Upper half of a toy remote that also stows its drone. Origin: middle of the remote's back, z up, mm.

- Back half: meets at z 17, 141 x 73, corners R12; screws 2.2 at (±63.5, ±24.5).
- Board: top z 19.8, open for the bay within x ±24.5 from y -15.2 up, but for the lamp's tongue (x ±8, to y -4.9); screws 2.2 at (±62, 16.5), (±58, -10), (±32, -10); 3 mm lamp at (0, -7).
- Sticks: pivots (±43.4, 6.7, 25.3), domes R13.1, swing ±25°.
- Buttons: 7 mm, pairs at 10.7 pitch about (±51.1, 28) along x and (±63.5, 3.3) along y.
- Slider: 6 x 9.4 at (-39.6, -17.9), travel 3 along y.
- Drone: feet 3.4 across at (±17, -8.3), (±17, 25.7); belly 17.2 x 20.6, 1.5 above their soles; height 26.9, propellers 30.5; an antenna hangs beside one foot, up to 4.5 from its middle, and ends 2.6 above the soles.
- Lid: inside z 44.5, tail 46.8 wide, on a 3 mm pin at y -31.5, z 37.6, knurled to 3.1 at its head; catches at (±37.6, 30, 33), 12 N. Its lip, 66 wide, hangs outside the bay's far wall to z 22.7, with pads to y 35.5. It opens 180°: its top then lies at z 29.2, and a bead 0.9 high on it clicks behind two ribs that end at y -32.1.
- Phone flap: on the same pin, under the lid; neck 16 wide, underside z 22.8, to y -10.
- Two stick tops stow here, sleeves 6.1.

200,000 yearly.

One ABS moulding carries everything, so sticks, bay and hinge stay true to each other. The skin is 1.6 mm, with the face at z 35.

The drone's height sets the bay. With its floor at 22.4 and foot wells 6.5 deep, the feet stand at 15.9 and the hubs end at 42.8, 1.7 under the lid. A recess 5.8 deep takes the belly and leaves 0.8 below it.

At the face's underside a stick's dome is 20.6 mm across, so the openings are 21.2. Each button has 0.35 mm round it, with a lead-in from below.

Two ears carry the pin. Their bores of 3.05 mm need side cores. The windows for the lid's catches need none: they are open below, so straight blades form them. The screw bosses hang from the face, cored to 1.75 mm for thread-forming screws. Two small round holsters, with hexagonal sockets and crush ribs, hold the stick tops.

The part in FreeCAD (millimetres):

```python
"""Remote front."""

import math
import FreeCAD as App
import Part
from FreeCAD import Vector

DRAFT, SHUT_OFF = 1, 4
GRIP, GRIP_PLAY, GRIP_RIB_D = 0.05, 0.05, 0.6  # press fits in ABS, a side: crush ribs stand into what they hold, and the bore stays clear
MOTOR_AT = 17
FACE, CORNER_R, FACE_Z, SPLIT_Z, SKIN = (141, 73), 12, 35, 17, 1.6
FACE_EDGE = 2
STICK_X = 43.4
STICK_Y = 6.7
STICK_OPENING = 21.2
STICK_OPENING_R = 7
BUTTON_PAIRS = ((-51.1, 28, 180), (51.1, 28, 180), (-63.5, 3.3, -90), (63.5, 3.3, 90))  # middle of a pair, and its turn
BUTTON = 7
BUTTON_PITCH = 10.7
BUTTON_GAP = 0.35
SLIDER_AT = (-39.6, -17.9)
SLIDER_KNOB = (6, 9.4)
SLIDER_TRAVEL = 3
BAY_X, BAY_WIDE_X, BAY_Y, BAY_FLOOR, LEDGE, LEDGE_TOP = 24.2, 34.8, (-34.7, 33.6), 22.4, 2.2, 31.4
DOCK_Y, DISH_D, DISH_DEPTH, FOOT_WELL_D, FOOT_WELL_DEPTH = 8.7, 9.3, 4.3, 4.6, 6.5  # the dishes go down past the antenna's tip
RECESS, RECESS_DEPTH, BAY_WALL = (19.4, 23.8), 5.8, 1.5
HOLSTER_AT, HOLSTER_D, HOLSTER_AF, HOLSTER_H = (18.2, 11.9), 8.8, 6.3, 4  # for the stick tops, which three crush ribs hold
DRAIN_Y, DRAIN_D, LAMP_Y, LAMP_D = 26, 3.4, -7, 3
RIM_W, RIM_H, RIM_GAP = 1.1, 1, 0.7  # round the flap's neck
LID_TOP = 46
LID_GAP = 0.3
HINGE_Y, HINGE_Z, EAR_X, EAR_R = -31.5, 37.6, (23.7, 26.5), 4.3  # two ears of the housing carry one pin
PIN_D = 3
EAR_BORE = PIN_D + 0.05
SILL_Z = 2 * HINGE_Z - LID_TOP - LID_GAP  # the open lid passes over it
DETENT_X = 2.2
DETENT_Y = HINGE_Y - 0.6
FLAP_NECK = 8
FLAP_TIP = -10
FLAP_T = 1.5
FLAP_Z = BAY_FLOOR + 0.4
SHROUD_R = (3.2, 4.5)
WEB_LEAN = 7
FLAP_TOP = FLAP_Z + FLAP_T
NIB_X = BAY_WIDE_X + LEDGE
NIB_Y = 30
NIB_Z = FACE_Z - 1
NIB_L = 3.6
PCB_Z, PCB_T = 18.2, 1.6
PCB_TOP = PCB_Z + PCB_T
TOP_SLEEVE_D = 6.1
CASE_SCREWS = [(x, y) for x in (-63.5, 63.5) for y in (-24.5, 24.5)]
BOARD_SCREWS = [(side * x, y) for side in (-1, 1) for x, y in ((62, 16.5), (58, -10), (32, -10))]
BIG_PILOT = 1.75
BIG_BOSS = 4.6
MID_ARC = 1 - math.sqrt(0.5)  # how far the middle of a unit corner round lies inside each side


def tan(degrees):
    return math.tan(math.radians(degrees))


def polygon(points):
    """A closed wire through the points."""
    return Part.makePolygon(points + points[:1])


def outline(start, *steps):
    """A closed wire in XY; a step is [end] of a line, or [middle, end] of an arc."""
    edges, here = [], Vector(*start)
    for *middle, end in steps:
        end = Vector(*end)
        curve = Part.Arc(here, Vector(*middle[0]), end) if middle else Part.LineSegment(here, end)
        edges.append(curve.toShape())
        here = end
    return Part.Wire(edges)


def rectangle(size, r=0):
    x, y = size[0] / 2, size[1] / 2
    if not r:
        return polygon([Vector(-x, -y), Vector(x, -y), Vector(x, y), Vector(-x, y)])
    k = r * MID_ARC
    return outline((r - x, -y),
                   [(x - r, -y)], [(x - k, k - y), (x, r - y)],
                   [(x, y - r)], [(x - k, y - k), (x - r, y)],
                   [(r - x, y)], [(k - x, y - k), (-x, y - r)],
                   [(-x, r - y)], [(k - x, k - y), (r - x, -y)])


def copies(shape, places):
    return [shape.translated(Vector(x, y, 0)) for x, y in places]


def turned(profile):
    """A solid about z from (r, z) corners."""
    section = Part.Face(polygon([Vector(r, 0, z) for r, z in profile]))
    return section.revolve(Vector(0, 0, 0), Vector(0, 0, 1), 360)


def post(d, z0, z1, taper=DRAFT):
    """A round post of diameter d at z0, which narrows by taper on its way to z1."""
    return turned(((0, z0), (d / 2, z0), (d / 2 - abs(z1 - z0) * tan(taper), z1), (0, z1)))


def prism(wire, z0, z1):
    """An outline drawn straight up from z0 to z1."""
    return Part.Face(wire).extrude(Vector(0, 0, z1 - z0)).translated(Vector(0, 0, z0))


def drawn(plan, z0, z1, taper=DRAFT, edge=0):
    """An outline at z0, which narrows by taper on its way up or down to z1, where edge rounds it.

    plan gives the outline, grown by its argument.
    """
    first = plan(0).translated(Vector(0, 0, z0))
    last = plan(-abs(z1 - z0) * tan(taper)).translated(Vector(0, 0, z1))
    body = Part.makeLoft([first, last], True, True)
    if edge:
        body = body.makeFillet(edge, [e for e in body.Edges if abs(e.CenterOfMass.z - z1) < 1e-5])
    return body


def block(size, z0, z1, radius=0, taper=DRAFT, at=(0, 0), edge=0):
    def plan(grow):
        return rectangle([v + 2 * grow for v in size], radius + grow if radius else 0)

    return drawn(plan, z0, z1, taper, edge).translated(Vector(at[0], at[1], 0))


def grip_ribs(d, z0, z1, count=3, start_angle=0):
    """Crush ribs round a shaft of diameter d, which enters at z0."""
    r, lead = GRIP_RIB_D / 2, math.copysign(0.6, z1 - z0)
    rib = turned(((0, z0), (r - GRIP - 2 * GRIP_PLAY, z0), (r - 0.02, z0 + lead), (r, z1), (0, z1)))
    rib = rib.translated(Vector(d / 2 - GRIP + r, 0, 0))
    return [rib.rotated(Vector(0, 0, 0), Vector(0, 0, 1), start_angle + i * 360 / count) for i in range(count)]


def case_half(z, edge, inset=0):
    """From the split to the face or the back; with an inset, the room."""
    return block([v - 2 * inset for v in FACE], SPLIT_Z, z + math.copysign(inset, SPLIT_Z - z), CORNER_R - inset, edge=max(edge - inset, 0.8))


def bay_plan(grow, y0, y1):
    """The bay is narrow between the sticks and curves round them to its wide end."""
    r, x, bend = STICK_X - BAY_X - grow, BAY_WIDE_X + grow, 2.5 + grow
    bend_x = x - bend
    bend_y = STICK_Y + math.sqrt((r + bend) ** 2 - (STICK_X - bend_x) ** 2)
    a = math.atan2(bend_y - STICK_Y, bend_x - STICK_X)

    def round_stick(angle):
        return STICK_X + r * math.cos(angle), STICK_Y + r * math.sin(angle)

    middle = (a - math.pi) / 2
    right = [(BAY_X + grow, y0), (BAY_X + grow, STICK_Y),
             round_stick((math.pi + a) / 2), round_stick(a),
             (bend_x + bend * math.cos(middle), bend_y + bend * math.sin(middle)), (x, bend_y),
             (x, y1)]
    left = [(-px, py) for px, py in reversed(right)]
    steps = [step for p in (right, left) for step in (p[:1], p[1:2], p[2:4], p[4:6], p[6:])]
    return outline(left[-1], *steps)


def bay(grow, y0, y1, z0, z1):
    """The bay's outline at z0, drafted on its way to z1."""
    return drawn(lambda more: bay_plan(grow + more, y0 - more, y1 + more), z0, z1)


def neck_plan(grow):
    """The flap's neck, from the foot of its web to its tip."""
    root = web_y(SHROUD_R[1], FLAP_TOP) + 2.5
    x, y, r = FLAP_NECK + grow, FLAP_TIP + grow, 1.5 + grow
    k = r * MID_ARC
    return outline((-x, root), [(x, root)], [(x, y - r)], [(x - k, y - k), (x - r, y)],
                   [(r - x, y)], [(k - x, y - k), (-x, y - r)], [(-x, root)])


def flap_rim():
    """It runs round the neck, and gives way to the lamp."""
    rim = prism(neck_plan(RIM_GAP + RIM_W), BAY_FLOOR, BAY_FLOOR + RIM_H)
    lamp = post(LAMP_D + 2.4, BAY_FLOOR, FACE_Z, 0).translated(Vector(0, FLAP_TIP + RIM_GAP + RIM_W, 0))
    return rim.cut([prism(neck_plan(RIM_GAP), BAY_FLOOR, FACE_Z), lamp])


def button_plan(grow=0):
    """A D shape, with its flat toward -x."""
    r, f = BUTTON / 2 + grow, 0.6 + grow
    k = f * MID_ARC
    return outline((0, -r), [(r, 0), (0, r)], [(f - r, r)], [(k - r, r - k), (-r, r - f)],
                   [(-r, f - r)], [(k - r, k - r), (f - r, -r)], [(0, -r)])


def button_places():
    """Four pairs, back to back."""
    return [App.Placement(Vector(x, y, 0), App.Rotation(Vector(0, 0, 1), turn + half))
            * App.Placement(Vector(BUTTON_PITCH / 2, 0, 0), App.Rotation())
            for x, y, turn in BUTTON_PAIRS for half in (180, 0)]


def dock_places():
    return [(x, DOCK_Y + y) for x in (-MOTOR_AT, MOTOR_AT) for y in (-MOTOR_AT, MOTOR_AT)]


def foot_socket(grow=0):
    dish, well, low = DISH_D / 2 + grow, FOOT_WELL_D / 2 + grow, BAY_FLOOR - grow
    return turned(((0, BAY_FLOOR), (dish, BAY_FLOOR), (dish - 0.1, low - DISH_DEPTH), (well, low - DISH_DEPTH),
                   (well - 0.2, low - FOOT_WELL_DEPTH), (0, low - FOOT_WELL_DEPTH)))


def belly_recess(grow=0):
    return block([v + 2 * grow for v in RECESS], BAY_FLOOR, BAY_FLOOR - RECESS_DEPTH - grow, 2.2 + grow, at=(0, DOCK_Y), edge=0.6 + grow)


def near_wall_y(z):
    return (z - SPLIT_Z) * tan(DRAFT) - FACE[1] / 2


def hinge_bore(d):
    return Part.makeCylinder(d / 2, 2 * BAY_WIDE_X, Vector(-BAY_WIDE_X, HINGE_Y, HINGE_Z), Vector(1, 0, 0))


def hinge_ears():
    inner, outer = EAR_X
    lean = (HINGE_Z - BAY_FLOOR) * tan(DRAFT)
    x = -BAY_WIDE_X
    start, middle, end = [Vector(x, HINGE_Y + EAR_R * math.cos(math.radians(a)), HINGE_Z + EAR_R * math.sin(math.radians(a)))
                          for a in (1, 88.5, 176)]
    top = Part.Arc(start, middle, end).toShape()
    sides = Part.makePolygon([end, Vector(x, near_wall_y(LEDGE_TOP), LEDGE_TOP), Vector(x, near_wall_y(BAY_FLOOR), BAY_FLOOR),
                              Vector(x, HINGE_Y + EAR_R + lean, BAY_FLOOR), start])
    ears = Part.Face(Part.Wire([top] + sides.Edges)).extrude(Vector(2 * BAY_WIDE_X, 0, 0))
    ears = ears.common(block((2 * (outer + lean) - 0.1, FACE[1]), BAY_FLOOR, LID_TOP, at=(0, HINGE_Y)))
    return ears.cut([block((2 * (inner - lean), FACE[1]), BAY_FLOOR, LID_TOP, taper=-DRAFT, at=(0, HINGE_Y)), hinge_bore(EAR_BORE)])


def detent_ribs():
    length = DETENT_Y - BAY_Y[0] + 0.5
    return [block((1.1, length), SILL_Z, BAY_FLOOR, taper=-0.6, at=(x, DETENT_Y - length / 2)) for x in (-DETENT_X, DETENT_X)]


def nib_windows():
    """The windows beside the bay into which the nibs click; they are open below."""
    low, width = LEDGE_TOP - BAY_WALL - 0.2, 2.2
    x = NIB_X - (NIB_Z - low) * tan(SHUT_OFF) + width / 2 - 0.03
    return [block((width, NIB_L + 1.6), low, NIB_Z, taper=SHUT_OFF, at=(side * x, NIB_Y)) for side in (-1, 1)]


def front_room():
    """The inside of the front housing, round the bay."""
    wall, ends = BAY_WALL, FACE[1] / 2 + 2
    room = case_half(FACE_Z, FACE_EDGE, SKIN)
    room = room.cut(bay(wall, -ends, ends, FACE_Z, BAY_FLOOR - wall))
    return room.cut(bay(LEDGE + wall, -ends, ends, FACE_Z, LEDGE_TOP - wall))


def screw_boss(z):
    """A boss from under the face down to z, cored out for a thread-forming screw."""
    r, top = BIG_PILOT / 2, FACE_Z - SKIN
    return turned(((r + 0.3, z), (BIG_BOSS / 2, z), (BIG_BOSS / 2 + 0.2, top + 0.3), (0, top + 0.3), (0, top - 1), (r - 0.15, top - 1), (r, z + 0.4)))


def holster_plan(grow, turn):
    r = (HOLSTER_AF / 2 + grow) / math.cos(math.radians(30))
    angles = [math.radians(turn + 60 * i) for i in range(6)]
    return polygon([Vector(r * math.cos(a), r * math.sin(a), 0) for a in angles])


def make_front_housing():
    under, ends = FACE_Z - SKIN, FACE[1] / 2 + 2
    room = front_room()
    housing = case_half(FACE_Z, FACE_EDGE).cut([room] + nib_windows())
    housing = housing.fuse([belly_recess(BAY_WALL)] + copies(foot_socket(BAY_WALL), dock_places())).removeSplitter()
    housing = housing.cut([bay(0, *BAY_Y, LEDGE_TOP, BAY_FLOOR), prism(bay_plan(LEDGE, -ends, ends), LEDGE_TOP, FACE_Z), belly_recess()])
    housing = housing.cut(block((2 * BAY_WIDE_X, 4), LEDGE_TOP, BAY_FLOOR, at=(0, BAY_Y[1] + BAY_WALL + 2)))  # room for the lip's pads
    housing = housing.cut(block((2 * BAY_X - 0.4, 6), LEDGE_TOP, SILL_Z, at=(0, BAY_Y[0])))
    housing = housing.fuse([hinge_ears().cut(room), *detent_ribs(), flap_rim()]).removeSplitter()
    housing = housing.cut(copies(foot_socket(), dock_places()))
    for side, turn in ((-1, 30), (1, 0)):
        top = BAY_FLOOR + HOLSTER_H
        socket = drawn(lambda grow: holster_plan(grow, turn), top, BAY_FLOOR)
        holster = post(HOLSTER_D, BAY_FLOOR, top).cut(socket)
        holster = holster.fuse(grip_ribs(TOP_SLEEVE_D - 0.1, top, BAY_FLOOR, 3, turn + 30))
        housing = housing.fuse(holster.translated(Vector(side * HOLSTER_AT[0], HOLSTER_AT[1], 0)))
    housing = housing.removeSplitter()
    for y, d in ((DRAIN_Y, DRAIN_D), (LAMP_Y, LAMP_D + 0.4)):
        housing = housing.cut(post(d, BAY_FLOOR, BAY_FLOOR - SKIN, 0).translated(Vector(0, y, 0)))

    sticks = ((-STICK_X, STICK_Y), (STICK_X, STICK_Y))
    openings = copies(prism(rectangle((STICK_OPENING, STICK_OPENING), STICK_OPENING_R), under, FACE_Z), sticks)
    r = (SLIDER_KNOB[0] + 0.6) / 2
    y = (SLIDER_KNOB[1] + SLIDER_TRAVEL + 0.6) / 2 - r
    slot = outline((r, -y), [(r, y)], [(0, y + r), (-r, y)], [(-r, -y)], [(0, -y - r), (r, -y)])
    openings += copies(prism(slot, under, FACE_Z), [SLIDER_AT])
    button = prism(button_plan(BUTTON_GAP), under, FACE_Z)
    openings += [button.transformed(place.toMatrix()) for place in button_places()]
    housing = housing.cut(openings)
    lead_in = drawn(lambda grow: button_plan(BUTTON_GAP + 0.25 + grow), under, under + 0.4, 32)
    housing = housing.cut([lead_in.transformed(place.toMatrix()) for place in button_places()])  # lead-ins
    dome = post(STICK_OPENING + 1.2, under, under + 0.6, 50).rotated(Vector(0, 0, 0), Vector(0, 0, 1), 45)  # its seam falls in a corner of the opening
    housing = housing.cut(copies(dome, sticks))  # room for the dome
    for places, z in ((CASE_SCREWS, SPLIT_Z), (BOARD_SCREWS, PCB_TOP)):
        housing = housing.fuse(copies(screw_boss(z), places))
    return housing.removeSplitter()


def web_y(r, z):
    """A face of the flap's web, which leaves the shroud's radius r on a tangent."""
    return HINGE_Y + r / math.cos(math.radians(WEB_LEAN)) + (HINGE_Z - z) * tan(WEB_LEAN)


result = make_front_housing()
Part.show(result)
```
